- Grips a robot's shin tube between the two plates that hang from the knee. Two work together on each leg, 21.5 mm apart along the tube.
- Datum: the tube's axis; x across the leg, y rearward.
- Tube: 22 mm outside, 1 mm wall, aluminium.
- Plates: inner faces at x = ±30, each with 3.4 mm holes at y = -11 and y = 8 on the clamp's mid-height.
- Load: the knee's 14 N m peak bends the tube fore and aft, and the robot's weight of about 100 N runs along it.
- The tube must keep its height and its turn even if the grip slips.
- The tube has to slide in when the plates are already screwed on.
- Four a year.

Two clamps 21.5 mm apart turn 14 N m into a pair of forces of 650 N each. That is too much for a print that must also keep its grip, so I mill them from 6061, 7 mm thick.

Each clamp is a 60 mm bridge that fills the gap between the plates, with two M3 threads 10 mm deep in each end. The tube's bore is slit by 1.6 mm towards the front, through a 16 mm wide nose. One M3 screw crosses the slit at y = -18.5, clear in one half and threaded in the other. The tube slides in while it is loose and is gripped afterwards.

Friction alone doesn't fix height and turn. A 3 mm dowel goes in from the back, through 5 mm of metal and into the tube's wall. Its hole is reamed through both once the tube is clamped in place.

The model, in build123d:

```python
"""Knee clamp."""

from typing import NamedTuple
from build123d import *

PLATE = 2.5
TUBE_D = 22
LEAD_IN = 0.3
PITCH = {2: 0.4, 2.5: 0.45, 3: 0.5, 4: 0.7, 5: 0.8, 16: 1}  # M16 is a fine thread
CLEAR = {2: 2.4, 2.2: 2.6, 2.9: 3.4, 3: 3.4, 4: 4.5, 5: 5.5}
PIN_PRESS = 0.01
PIN_D = 3
LINK_IN = 30
YOKE_Y = (-11, 8)
CLAMP_T = 7
CLAMP_SCREW_Y, CLAMP_NOSE, SLIT = -18.5, (16, 23), 1.6
CLAMP_BACK = 16
X, Y, Z = Vector(1, 0, 0), Vector(0, 1, 0), Vector(0, 0, 1)
UP = (Align.CENTER, Align.CENTER, Align.MIN)
SUB = Mode.SUBTRACT
BOTH = (-1, 1)


def frame(at=(0, 0, 0), z=Z, x=None):
    return Location(Plane(at, x_dir=x, z_dir=z))


def level(points, z):
    return [(x, y, z) for x, y in points]


def mirrored(half):
    """An outline from its +x half."""
    return [*half, *((-p[0], *p[1:]) for p in half[::-1] if p[0])]


def outline(points):
    """A polygon; a third number rounds that corner."""
    with BuildSketch() as shape:
        Polygon(*(p[:2] for p in points), align=None)
        for x, y, r in (p for p in points if len(p) > 2):
            fillet(shape.vertices().sort_by_distance((x, y, 0))[0], r)
    return shape.sketch


def block(x, y, z, mode=Mode.ADD):
    with Locations((min(x), min(y), min(z))):
        Box(*(abs(b - a) for a, b in (x, y, z)), align=Align.MIN, mode=mode)


class Holes(NamedTuple):
    """kind: cut (with the outline, or printed), drill, tap, ream, match (reamed with its mates), seat (bored to size, with a lead-in) or flat (a counterbore)."""

    kind: str
    d: float
    at: list
    depth: float
    along: Vector = -Z
    blind: bool = False

    @property
    def core(self):
        return round(self.d - PITCH[self.d], 2) if self.kind == "tap" else round(self.d - 0.2, 1) if self.kind in ("ream", "match") else self.d

    @property
    def drilled(self):
        return self.depth + self.blind * (3 * PITCH[self.d] if self.kind == "tap" else 1 if self.kind in ("ream", "match") else 0)


def tight(d=PIN_D):
    """The hole that keeps a dowel."""
    return round(d - PIN_PRESS, 2)


def drill(*table):
    for h in table:
        with Locations(*(frame(p, h.along) for p in h.at)):
            Cylinder(h.d / 2, h.depth, align=UP, mode=SUB)
            if h.kind in ("ream", "seat") and h.d > 4:
                Cone(h.d / 2 + LEAD_IN, h.d / 2, LEAD_IN, align=UP, mode=SUB)
            if h.blind:
                Cylinder(h.core / 2, h.drilled, align=UP, mode=SUB)
                with Locations((0, 0, h.drilled)):
                    Cone(h.core / 2, 0, 0.3 * h.core, align=UP, mode=SUB)


def through(d, points, t=PLATE, kind="cut"):
    return Holes(kind, d, level(points, t), t)


CLAMP_Y = (YOKE_Y[0] - 4.5, YOKE_Y[1] + 5)


def from_both_sides(kind, d, half, points, depth):
    """Blind holes in the faces at x = -half and +half; points are (y, z)."""
    return [Holes(kind, d, [(s * half, y, z) for y, z in points], depth, -s * X, True) for s in BOTH]


def clamp_holes(t, d=TUBE_D):
    """The tube's bore, and the screw across the slit."""
    at = [(-CLAMP_NOSE[0] / 2, CLAMP_SCREW_Y, t / 2)]
    return [through(d, [(0, 0)], t, "seat"), Holes("drill", CLEAR[3], at, CLAMP_NOSE[0] / 2, X), Holes("tap", 3, [(0, CLAMP_SCREW_Y, t / 2)], CLAMP_NOSE[0] / 2, X)]


def slit(t):
    block((-SLIT / 2, SLIT / 2), (-CLAMP_NOSE[1], 0), (0, t), SUB)


KNEE_CLAMP_HOLES = [*clamp_holes(CLAMP_T), *from_both_sides("tap", 3, LINK_IN, [(y, CLAMP_T / 2) for y in YOKE_Y], 10),
                    Holes("match", tight(), [(0, CLAMP_BACK, CLAMP_T / 2)], CLAMP_BACK - TUBE_D / 2 + 0.5, -Y)]

nose, relief = CLAMP_NOSE[0] / 2, CLAMP_SCREW_Y + 5
with BuildPart() as part:
    extrude(outline(mirrored([(nose, -CLAMP_NOSE[1], 1.5), (nose, relief, 2.1), (nose + 6, relief, 2.1), (nose + 12, CLAMP_Y[0], 3), (LINK_IN, CLAMP_Y[0]), (LINK_IN, CLAMP_Y[1]), (14, CLAMP_Y[1], 6), (7, CLAMP_BACK, 6)])), CLAMP_T)
    drill(*KNEE_CLAMP_HOLES)
    slit(CLAMP_T)

result = part.part
```
